A pallet lifting robot needs a cross wall that ties two upright side walls, 552 mm apart inside, to the steel base plate and backs the lift drive. Measured from the centre plane, left positive, and up from the base plate: a 20 mm thick drive mount bears on the front face at 72 mm and pushes with up to 21 kN at each of 250,000 lifts; the connecting rod crosses the wall from 115 to 136 mm, never lower than 70 mm, and the fork that it pulls swings into the wall's plane between 94 and 156 mm, from 84 mm up. A circuit board with holes at 110 x 60 mm sits on the front, centred at -205 and 104 mm, and the clip of a motor cable sits on the top at -46 mm. The hall is dry; 300 are needed a year.

The drive pushes beside the rod's passage, so the strip left under that passage is twisted at every lift, and it governs the wall. I use 20 mm S355 plate, laser cut, 552 x 142 mm, and weld it to its neighbours. The slot is open at the top, so that rod and fork can be lowered in. It runs from 90 to 160 mm, which leaves 4 mm beside the fork's pin. Its floor stays as high as the rod allows, at 64 mm, and its lower corners have a radius of 30 mm, because a sharp corner would start a crack. I estimate 125 MPa there, still to be tested. Three 11 mm holes at 72 mm take M10 screws into the drive mount, so no weld lies in that joint. There are four blind M3 threads for the board, one M4 in the top edge for a cable clip, and an oval window of 110 x 60 mm.

The part in OpenSCAD (millimetres):

```openscad
// Front wall. It takes the connecting rod's 21 kN from the reducer mount.
//
// x runs left from the centre plane, z forward, and y up from the floor: the base plate's top, where the wall stands, is at y = 28.

$fn = 96;
eps = 0.01;

CLEAR = [[10, 11]];  // ISO 273, medium
PITCH = [[3, 0.5], [4, 0.7]];
FLOOR_GAP = 20;
BASE_T = 8;
CROSS_T = 20;
WALL_X = 276;
CROSS_TOP = 170;
BASE_TOP = FLOOR_GAP + BASE_T;
CROSS_WINDOW = [-55, 115, 110, 60];
FRONT_CLIP_X = -46;
EDGE_THREAD = 10;
MOUNT_X = 62;
MOUNT_T = 20;
MOUNT_SCREW_ZS = [48, 68, 157];
ROD_SLOT = [90, 160, 92];  // in the front wall: from, to, floor; the wall under it is twisted at every lift, so the floor is high and well rounded
ROD_SLOT_R = 30;
BOARD_AT = [-205, 132];
BOARD_SCREWS = [for (i = [1, -1], j = [1, -1]) [i * 110 / 2, j * 60 / 2]];
MOUNT_MID = MOUNT_X + MOUNT_T / 2;

// What a blind thread takes away, down from z = 0, with its pilot and the drill's point.
module tapped_hole(size, depth) {
    pitch = lookup(size, PITCH);
    core = (size - pitch) / 2;
    floor_z = depth + 3 * pitch;
    rotate_extrude()
        polygon([
            [0, eps], [size / 2, eps], [size / 2, -depth], [core, -depth],
            [core, -floor_z], [0, -floor_z - core * tan(20)]
        ]);
}

module rounded_rectangle(size, r) {
    offset(r = r)
        square([size[0] - 2 * r, size[1] - 2 * r], center = true);
}

module slot(length, width) {
    hull()
        for (i = [1, -1])
            translate([i * (length - width) / 2, 0])
                circle(d = width);
}

module wall_profile() {
    difference() {
        translate([-WALL_X, BASE_TOP])
            square([2 * WALL_X, CROSS_TOP - BASE_TOP]);
        translate([(ROD_SLOT[0] + ROD_SLOT[1]) / 2, CROSS_TOP])
            rounded_rectangle([ROD_SLOT[1] - ROD_SLOT[0], 2 * (CROSS_TOP - ROD_SLOT[2])], ROD_SLOT_R);
        translate([CROSS_WINDOW[0], CROSS_WINDOW[1]])
            slot(CROSS_WINDOW[2], CROSS_WINDOW[3]);
    }
}

difference() {
    linear_extrude(CROSS_T)
        wall_profile();
    for (p = BOARD_SCREWS)
        translate([BOARD_AT[0] + p[0], BOARD_AT[1] + p[1], CROSS_T])
            tapped_hole(3, EDGE_THREAD);
    // In the middle of the wall's upper edge.
    translate([FRONT_CLIP_X, CROSS_TOP, CROSS_T / 2])
        rotate([-90, 0, 0])
            tapped_hole(4, EDGE_THREAD);
    for (z = MOUNT_SCREW_ZS)
        translate([MOUNT_MID, z, -eps])
            cylinder(d = lookup(10, CLEAR), h = CROSS_T + 2 * eps);
}
```
